A small bench actuator stands on two parallel foot rails. This part joins the rails and carries the actuator's tilt bracket. Positions are from the middle of its length.

- The foot rails' inner faces are at ±125 mm.
- Four corner brackets join it to the rails. They bear on its two side faces, which lie 10 mm either side of the centreline. Each is held by an M5 screw at mid-height, 12 mm from the end.
- Each corner bracket has a lug 5.8 mm wide and 1.3 mm high, 16 to 19 mm from the end at mid-height, which needs a recess.
- The tilt bracket sits on the top face, 32 mm above the table, with M5 screws on the centreline at 34 and 64 mm. Its place should stay adjustable along the part.
- Stay at least 10 mm above the table.
- Loads from the bracket, at the top face: 9.6 Nm tilting along the part and, in a sideways knock, 8.8 Nm across it.
- Dry indoor use; 2,000 a year.

Six M5 screws on three faces, one pair of them adjustable, point to a slotted profile. A steel tube would need six threaded inserts and would fix the bracket's place. Stock 20 x 20 mm profile in 6063-T6 puts the side faces at ±10 mm and leaves 12 mm under it. It comes anodised in mill lengths, so the only work is one saw cut to 250 mm.

Each face has a slot 6.2 mm wide, which also takes the corner brackets' 5.8 mm lugs. Behind its 1.6 mm lips the slot opens to 11 mm, so an M5 hammer nut can turn and bear on them. The bracket's screws can then sit anywhere along the top.

All four faces are alike, so the piece cannot be fitted the wrong way round. The 4.2 mm bore belongs to the stock section and is not used here.

The model, in CadQuery:

```python
"""Spine, drawn standing on end: its length runs along Z, with the middle at z = 0."""

import cadquery as cq

PROFILE, PROFILE_R, PROFILE_BORE = 20, 1.5, 4.2
SLOT_W, SLOT_LIP, SLOT_DEPTH = 6.2, 1.6, 6.1
SLOT_ROOM, SLOT_WALL = 11, 3.5  # room under the lips
SPINE_L = 250


def profile_bar(length):
    half = PROFILE / 2
    floor = SLOT_ROOM / 2 - (SLOT_DEPTH - SLOT_WALL)
    side = [
        (half + 1, SLOT_W / 2),
        (half - SLOT_LIP, SLOT_W / 2),
        (half - SLOT_LIP, SLOT_ROOM / 2),
        (half - SLOT_WALL, SLOT_ROOM / 2),
        (half - SLOT_DEPTH, floor),
    ]
    slot = (
        cq.Workplane("XY")
        .polyline(side + [(x, -y) for x, y in reversed(side)])
        .close()
        .extrude(length / 2, both=True)
    )
    bar = cq.Workplane("XY").box(PROFILE, PROFILE, length).edges("|Z").fillet(PROFILE_R)
    for i in range(4):
        bar = bar.cut(slot.rotate((0, 0, 0), (0, 0, 1), 90 * i))
    return (
        bar.edges("|Z")
        .filter(lambda e: min(abs(e.Center().x), abs(e.Center().y)) < SLOT_ROOM / 2 + 0.1)
        .fillet(0.4)
        .faces(">Z")
        .workplane(origin=(0, 0, 0))
        .hole(PROFILE_BORE)
    )


length = SPINE_L

result = profile_bar(length)
```
